Our corrosion robot carries its reference cell on a sloping mast tube, and the cell has to come off for refilling with hand tools. Design the holder, ten a year.

The tube is 16 mm in diameter. Its axis is z, from the top of its foot upwards; x points out of its upper side. The foot's socket, 23 mm in diameter, covers it up to z = 12 mm.

The cell is held by its tail, 17 mm in diameter and 15 mm long. The tail's free end is centred at (12.5, −16.8, 27.1) mm, and the cell runs from there along (0.53, 0.80, −0.29). Beyond the tail it widens to 25 mm.

Cell and lead weigh below 0.15 kg and hang in any attitude. Water and some copper sulfate will drip on the holder.

Two cylinders cross at about 73° with their axes 20 mm apart, an awkward shape to machine and an easy one to print. PA12 powder printing needs no tooling, and the material does not rust in the drips.

A sleeve of 16.2 mm bore and 1.5 mm wall goes round the tube. It starts at 13 mm, just above the socket, and is 27 mm long, which gives a good surface for glue. That joint is permanent.

The cell's side is a split ring, also 1.5 mm thick, round the whole tail. A 1.2 mm slit between two 3 mm ears is closed by one M3 × 12 screw with a lock nut, so one screw frees the cell. A solid block ties ring and sleeve together. The clip stays at least 0.3 mm clear round the wider part of the cell, and the cell's shoulder stops against the end of the ring.

CAD program (OpenSCAD, mm):

```openscad
// Cell clip. Its origin is the strut's, at the top of the foot.

$fn = 96;
eps = 0.01;

m3_clear = 3.4;
deck_t = 5;
deck_z = 36;
deck_top = deck_z + deck_t;
cell_at = [61.5, -217, 79];
cell_tilt = 10;
cell_yaw = 14;
tail_d = 17;
tail_l = 15;
cap_d = 25;
cap_l = 35;
clip_wall = 1.5;
clip_from = 13;
clip_to = 40;
clip_slit = 1.2;
clip_ear_t = 3;
clip_ear_w = 8;
clip_screw_r = 13.5;
clip_turn = -130;  // its screw frees the cell for refilling
mast_y = -20;
foot_h = 10;
foot_reach = 216;
strut_azimuth = 22;
strut_slope = 45;
strut_d = 16;

foot_x = foot_reach * sin(strut_azimuth);
foot_y = mast_y - foot_reach * cos(strut_azimuth);

// From the deck's frame to the strut's: at the top of a foot, z along the strut, x out of its upper side.
module from_strut() {
    rotate([0, strut_slope - 90, 180])
        rotate([0, 0, -90 - strut_azimuth])
            translate([-foot_x, -foot_y, -deck_top - foot_h])
                children();
}

// At the cell's tail, z along the cell.
module cell() {
    from_strut()
        translate(cell_at)
            rotate([0, 90 - cell_tilt, -cell_yaw])
                rotate([0, 0, 90])
                    children();
}

module clip_body() {
    translate([0, 0, clip_from])
        cylinder(d = strut_d + 0.2 + 2 * clip_wall, h = clip_to - clip_from);
    cell() {
        cylinder(r = tail_d / 2 + clip_wall, h = tail_l);
        translate([10, -3, tail_l / 2])
            rotate([0, 0, -20])
                cube([12, 12, tail_l - 3], center = true);
        rotate([0, 0, clip_turn])
            translate([clip_screw_r - 1.5, 0, tail_l / 2])
                cube([10, clip_slit + 2 * clip_ear_t, clip_ear_w], center = true);
    }
}

module cell_cutters() {
    // slit and screw hole
    rotate([0, 0, clip_turn]) {
        translate([clip_screw_r - 1.5, 0, tail_l / 2])
            cube([12, clip_slit, tail_l + 1], center = true);
        translate([clip_screw_r, 0, tail_l / 2])
            rotate([90, 0, 0])
                cylinder(d = m3_clear, h = clip_slit + 2 * clip_ear_t + 2 * eps, center = true);
    }
    // tail and cap
    translate([0, 0, -eps])
        cylinder(d = tail_d, h = tail_l + 2 * eps);
    translate([0, 0, tail_l - eps])
        cylinder(r = cap_d / 2 + 0.3, h = cap_l + eps);
}

difference() {
    clip_body();
    cell() cell_cutters();
    cylinder(d = strut_d + 0.2, h = 2 * clip_to);
}
```
